Endless track for one side of a classroom robot of up to 500 g, running on tables and smooth floors.

- Runs round two equal sprockets with axles 85 mm apart and no tensioner or wheels between them.
- Each sprocket: 34 mm over 12 teeth, on a 27 mm drum 12 mm wide. The teeth are 2.2 mm thick at the tip and about 3.3 mm at the drum, in two rows.
- Between the rows a guide flange 2.2 mm thick reaches the full 34 mm. Chamfers on both faces narrow it to 1 mm over its last 1.2 mm.
- The nearest fixed part is 10 mm inboard of the track's middle.
- Pull: 1.6 N when the robot turns on the spot. The slack side must stay taut.
- Has to grip on a 15° ramp, and go on and off by hand.
- 1,000 a year.

With no tensioner, the band itself must be the spring. I mould it in silicone as a closed loop, 14.6 mm wide and 2 mm thick, and 3% short. Fitted, it pulls with about 14.6 × 1.9 × 0.03 × 2.6 MPa = 2.2 N. A 1.6 N drive pull leaves 1.4 N in the slack run.

On the tooth tips the band's middle runs at 36 mm diameter, so the pitch is 9.42 mm. The loop of 170 + π × 36 = 283 mm takes 30 lugs in each row.

The lugs are 2 mm high and stay 1.5 mm clear of the drum. A 3 mm groove between the rows takes the flange, and chamfers on both, 0.6 mm wide and 1.2 mm high, lead it in. On the seated track these chamfers face each other, which leaves 0.6 mm each side. Sideways the lugs bear on their 1:2 slope, which turns half the side push into lift; even at a friction of 1 on the floor, that is only half the weight that holds the band down there. Lifting the lugs over the flange stretches the loop by 8% at most, which hands can do.

Outside, 240 fine cross ribs, 0.3 mm deep, form the tread. Grip on the ramp is to be tested.

The model, in CadQuery:

```python
"""Track."""

import math
import cadquery as cq

WHEELBASE = 85
TRACK_W, TRACK_T, TRACK_LUGS, RIBS_A_LUG = 14.6, 2, 30, 8
RIB_GAP, RIB_H = 0.55, 0.3
LUG_BASE, LUG_TIP, LUG_H, LUG_R, GUIDE_GAP = 4.2, 2.6, 2, 1, 3
LEAD_IN, LEAD_IN_H = 0.6, 1.2  # chamfers by which the guide flange finds its way between the lugs
SPROCKET_D = 34
TRACK_STRETCH = 0.03  # the track is moulded so much too short, which gives it 2.2 N of tension
TRACK_D = round(SPROCKET_D - (2 * WHEELBASE / math.pi + SPROCKET_D) * TRACK_STRETCH / (1 + TRACK_STRETCH), 1)  # drawn as moulded, sunk into the sprockets


def track_stations(count):
    """Even steps along the middle of the band, set on its inner face with +x pointing outward; the sprockets lie on the x axis."""
    r, bend = TRACK_D / 2, math.pi * (TRACK_D + TRACK_T) / 4
    half = []
    for k in range(count // 2):
        along = (k + 0.5) * (2 * bend + WHEELBASE) / (count // 2)
        straight = min(max(along - bend, 0), WHEELBASE)
        turn = cq.Location((WHEELBASE / 2 - straight, 0, 0), (0, 0, 1), 90 * (along - straight) / bend)
        half.append(turn * cq.Location((r, 0, 0)))
    return half + [cq.Location((0, 0, 0), (0, 0, 1), 180) * place for place in half]


def track_lug():
    """One drive lug, from the guide groove outward."""
    root, groove = LUG_BASE / 2 + (LUG_BASE - LUG_TIP) / 4 / LUG_H, GUIDE_GAP / 2
    lead_in = (
        cq.Workplane("XZ", origin=(0, LUG_BASE, 0))
        .polyline([(LEAD_IN_H - LUG_H, groove), (-LUG_H, groove + LEAD_IN), (-LUG_H, groove)])
        .close()
        .extrude(2 * LUG_BASE)
    )
    return (
        cq.Workplane("XY", origin=(0, 0, groove))
        .polyline([(0.5, -root), (0.5, root), (-LUG_H, LUG_TIP / 2), (-LUG_H, -LUG_TIP / 2)])
        .close()
        .extrude(TRACK_W / 2 - groove)
        .edges("|Z and <X")
        .fillet(LUG_R)
        .cut(lead_in)
    )


lug = track_lug()
groove = [(TRACK_T, -RIB_GAP / 2), (TRACK_T - RIB_H, 0), (TRACK_T, RIB_GAP / 2)]  # between two cross ribs
tread = [
    (place * cq.Location(cq.Vector(*corner))).toTuple()[0]
    for place in track_stations(TRACK_LUGS * RIBS_A_LUG)
    for corner in groove
]
track = (
    cq.Workplane("XY", origin=(0, 0, -TRACK_W / 2))
    .polyline(tread)
    .close()
    .moveTo(0, 0)
    .slot2D(WHEELBASE + TRACK_D, TRACK_D)
    .extrude(TRACK_W)
)

# two rows of drive lugs
pair = [lug.val(), lug.rotate((0, 0, 0), (1, 0, 0), 180).val()]
lugs = [row.moved(place) for place in track_stations(TRACK_LUGS) for row in pair]

result = track.union(cq.Workplane().newObject(lugs))
```
